The cap holds a slowly turning louver on its drive shaft, and the user takes it off by hand for cleaning.

Measure from the end face of the drive sleeve, forward positive. An M5 × 0.8 thread stands 10 mm out of that face, and the cap must clamp the sleeve. Round the sleeve lies a spring, 16.5 mm outside and 13.5 mm inside. It starts at −4.5 mm, is 18 mm long when free, and must be pressed to 11 mm, where it gives 31 N. The thread has to catch before the spring pushes back.

The louver's round recess is 91 mm across, with its floor at −8 mm and its front edge at +4 mm. Stay behind +20 mm, the line of the fan's toes. The cap is the centre of the fan's front, so its looks count. Quantity: 100,000 a year.

Repeated unscrewing under 31 N would wear a plastic thread, so a brass M5 insert, 10 mm long, is set by heat into a central boss. The boss ends level with the insert, and both bear on the drive sleeve.

The body is an ABS moulding with 2 mm walls, chosen for its surface. It is 83 mm across, which gives the hand a good hold and leaves 4 mm to the recess. It stands 15 mm forward, with a rounded edge and a shallow ring line, and its skirt dips into the recess to hide the works.

Three crossed ribs inside seat the spring at 6.5 mm, which makes its fitted length 11 mm. The spring first touches with the cap 7 mm from home. By then 10 − 7 = 3 mm of thread has caught, so the user need not press and turn at once.

CAD program (CadQuery, mm):

```python
"""Louver cap."""

from math import atan2, cos, hypot, radians, sin, tan
import cadquery as cq

WALL = 2
RIB = 1.4
RIB_DRAFT = 0.6
PLAY = 0.2
RIB_SLOPE = tan(radians(RIB_DRAFT))
LOUVER_SEAT = -6
CAP_R, CAP_LINE = 41.5, (31, 33.5)
CAP_FRONT, CAP_SKIRT = 15, -4
CAP_THREAD = 5
INSERT_D = CAP_THREAD + 1
WASHER_T = 1.5
SPRING_D = 16.5
SPRING_FITTED = 11
SPRING_FOOT = LOUVER_SEAT + WASHER_T
SPRING_HEAD = SPRING_FOOT + SPRING_FITTED


def arc_middle(start, end, tangent):
    """The middle of the arc that leaves start along tangent and runs to end."""
    dx, dy = end[0] - start[0], end[1] - start[1]
    leave = atan2(tangent[1], tangent[0])
    half_turn = (atan2(dy, dx) - leave) / 2
    reach = hypot(dx, dy) / 2 / cos(half_turn)
    angle = leave + half_turn
    return (start[0] + reach * cos(angle), start[1] + reach * sin(angle))


inner, outer = CAP_LINE
brow = CAP_FRONT - 1
shoulder = brow - (CAP_R - outer)

front, front_inside = (0, CAP_FRONT), (0, CAP_FRONT - WALL)
edge, edge_inside = (outer, brow), (outer, brow - WALL)
side, side_inside = (CAP_R - PLAY, shoulder), (CAP_R - PLAY - WALL, shoulder)
cap = (
    cq.Workplane("XZ")
    .moveTo(*front)
    .threePointArc(arc_middle(front, (inner, brow), (1, 0)), (inner, brow))
    .threePointArc(((inner + outer) / 2, brow - 0.5), edge)
    .threePointArc(arc_middle(edge, side, (1, -0.02)), side)
    .lineTo(CAP_R, CAP_SKIRT)
    .lineTo(CAP_R - WALL, CAP_SKIRT)
    .lineTo(*side_inside)
    .threePointArc(arc_middle(edge_inside, side_inside, (1, -0.02)), edge_inside)
    .threePointArc(arc_middle(front_inside, edge_inside, (1, 0)), front_inside)
    .close()
    .revolve(360, (0, 0, 0), (0, 1, 0))
)

# Ribs seat the spring
rib = (
    cq.Workplane(cq.Plane(origin=(0, 0, brow), xDir=(1, 0, 0), normal=(0, 0, -1)))
    .rect(SPRING_D + 3, RIB)
    .extrude(brow - SPRING_HEAD, taper=RIB_DRAFT)
)
for angle in (0, 60, 120):
    cap = cap.union(rib.rotate((0, 0, 0), (0, 0, 1), angle))

# Boss for the heat-set insert
boss_r = (INSERT_D + CAP_THREAD) / 2
boss = cq.Solid.makeCone(
    boss_r + brow * RIB_SLOPE, boss_r, brow, cq.Vector(0, 0, brow), cq.Vector(0, 0, -1)
)
depth = CAP_FRONT - WALL
bore = cq.Solid.makeCone(INSERT_D / 2, INSERT_D / 2 - depth * RIB_SLOPE, depth)
cap = cap.union(cq.Workplane(obj=boss)).cut(cq.Workplane(obj=bore))

result = cap
```
